Two columns hold up a pair of parallel beams on which placing heads shuttle sideways. Design the column's shaft.

From the base's top face at z = 0, the beams' undersides are at z = 340.2 mm. Steel end plates, 180 mm along the beams (x), 200 mm across (y) and 23.4 mm thick, close the column at both ends and are welded to your part. Each plate has M10 cap screws at x = ±75, y = ±58.1, with 16 mm heads that need a straight key from inside the column's height. The beams' centre lines are at y = ±58.1.

Each beam carries two heads. In normal running a head pushes with up to 600 N along x; both heads of a beam can push the same way at once, while the other beam's two push the opposite way. All of them stand still along x to place, and their nozzles then take 0.15 s to come down. A runaway head hits its stop with 4.8 kN, up to 501 mm above the base. Both columns share these loads. Placing tolerance is 0.05 mm, so sway must be a small part of that. 240 a year.

Stiffness decides, not strength. A box section of S235, 101.6 × 152.4 mm with a 9.53 mm wall, has I = 6.7 × 10⁶ mm⁴ in its weaker direction, along the beams.

With both beams at work, their pushes largely cancel. The worst case is one beam working alone, whose two heads push with 1,200 N. Half of that, taken as acting 501 mm up a simple cantilever, gives 600 × 501³ / (3 × 210,000 × 6.7 × 10⁶) = 0.018 mm. That is just over a third of the tolerance, but only while the heads speed up or brake. Once they stand, that push is gone, but the columns swing on. On a rigid base the two of them, with 1,200 N / 0.018 mm = 67,000 N/mm under some 350 kg of beams and heads, swing about 70 times a second. That makes ten swings before the nozzles touch down. With 2% of critical damping, usual for bolted steel, 0.018 × e^(−2π × 0.02 × 10) = 0.005 mm is left, a tenth of the tolerance. A runaway stop gives 2.4 kN × 501 mm = 1.2 kN·m, about 9 MPa.

The long side lies across the beams and reaches y = ±76.2, so both beams' centre lines stand over the section. The short side ends at x = ±50.8 and leaves 16 mm to the screw heads for a key.

The tube is sawn to 293.4 mm, the height left between the end plates. It has no machined features. The plates are faced after welding and stress relief, so the saw cut needn't be exact.

CAD program (CadQuery, mm):

```python
"""Upright. Here z = 0 is the floor; the base's top face, the brief's z = 0, lies at TABLE = 671.5."""

import cadquery as cq

THREE_EIGHTHS = 9.53
INCH = 25.4
FACED = 2
TUBE = 76.2
HIGH_Z = 610
FRAME_TOP = HIGH_Z + TUBE / 2
TABLE = FRAME_TOP + INCH - FACED
BEAM_H = 228.6
BEAM_R = 14
BEAM_Z = 1125
BEAM_SEAT, CAP_T = (200, 1), INCH - FACED  # the beam's ends are faced where they lie on the uprights
BEAM_BOTTOM = BEAM_Z - BEAM_H / 2 + BEAM_SEAT[1]
UPRIGHT = (101.6, 152.4)


def box_tube(width, height, wall, radius, ends):
    low, high = ends
    outer = (
        cq.Workplane("XY", origin=(0, 0, low))
        .rect(width, height)
        .extrude(high - low)
        .edges("|Z")
        .fillet(radius)
    )
    inner = (
        cq.Workplane("XY", origin=(0, 0, low))
        .rect(width - 2 * wall, height - 2 * wall)
        .extrude(high - low)
        .edges("|Z")
        .fillet(radius - wall)
    )
    return outer.cut(inner)


tube = box_tube(*UPRIGHT, THREE_EIGHTHS, BEAM_R, (TABLE + CAP_T, BEAM_BOTTOM - CAP_T))

result = tube
```
